Inside the pole of a wall sander an 8 mm steel shaft, 704 mm long, turns at up to 1,600 rpm. Left free between its ends it would whirl near 2,000 rpm, so it needs guiding along its length.

- The pole has a round port of 12.3 mm bore for the guide and shaft together.
- Taking the front coupling's rear face as zero, the port runs from 14 to 676 mm. The gearbox spindle's face is at 677. Both faces turn, and the guide must never be squeezed between them.
- The guide goes in from one end, by hand, with the shaft after it.
- Temperatures of 0 to 40 °C, plus the shaft's own friction; damp building sites.
- 20,000 a year, at the lowest cost.

A plain length of extruded PA6 tube does this, sawn and greased. Nylon runs quietly against steel, and a tube supports the shaft everywhere, where separate bushes would each need a place and a fixing in the port.

The outside is 11.8 mm, so the tube slides into the 12.3 mm port by hand. The bore is 8.5 mm, which leaves the shaft 0.25 mm on each side: enough for grease, too little to let it bow and whirl.

Length is the size to watch. Nylon swells with damp and heat: dry PA6 grows by about 1.5 percent in lasting damp and 2.5 percent when soaked, and warming to 60 °C adds about 0.4. The turning faces are 677 mm apart. A tube of 665 mm would have only 12 mm free when new and dry, but would grow by about 13 mm, or 19 mm when soaked: it would be 1 to 7 mm too long and be squeezed between them. So the tube is 655 mm long, which leaves 22 mm free when dry and about 3 mm when soaked and warm. The 22 mm of shaft left bare are far too short to whirl. The tube swells across as well: soaked and warm, a 12 mm outside would become 12.35 mm and jam in the 12.3 mm port. The 11.8 mm outside becomes 12.14 mm, which leaves 0.16 mm for the tolerances of tube and port. The tube needs no end fixing, since port and shaft hold it in line and it may float between the faces.

CAD program (OpenSCAD, mm):

```openscad
// Shaft liner, drawn from its front end at z = 0. The X places count from a point 32 mm behind the front coupling's rear face.

$fn = 96;

LINER_D = 11.8;  // swells to 12.14 when soaked and warm, in a port of 12.3
LINER_BORE = 8.5;
DRIVE_X = 696;
SOCKET_L = 12;
SHAFT_Z = 39.5;
CONNECTOR_X = -44;
LINER_ROOM = 21;  // the nylon grows in length with damp and heat, by up to 19
LINER_X = CONNECTOR_X + 12.5 + LINER_ROOM;  // it lies between the connector and the output spindle
LINER_L = DRIVE_X - SHAFT_Z - SOCKET_L - LINER_X;
bore = LINER_BORE;
outside = LINER_D;
length = LINER_L;

linear_extrude(height = length)
    difference() {
        circle(d = outside);
        circle(d = bore);
    }
```
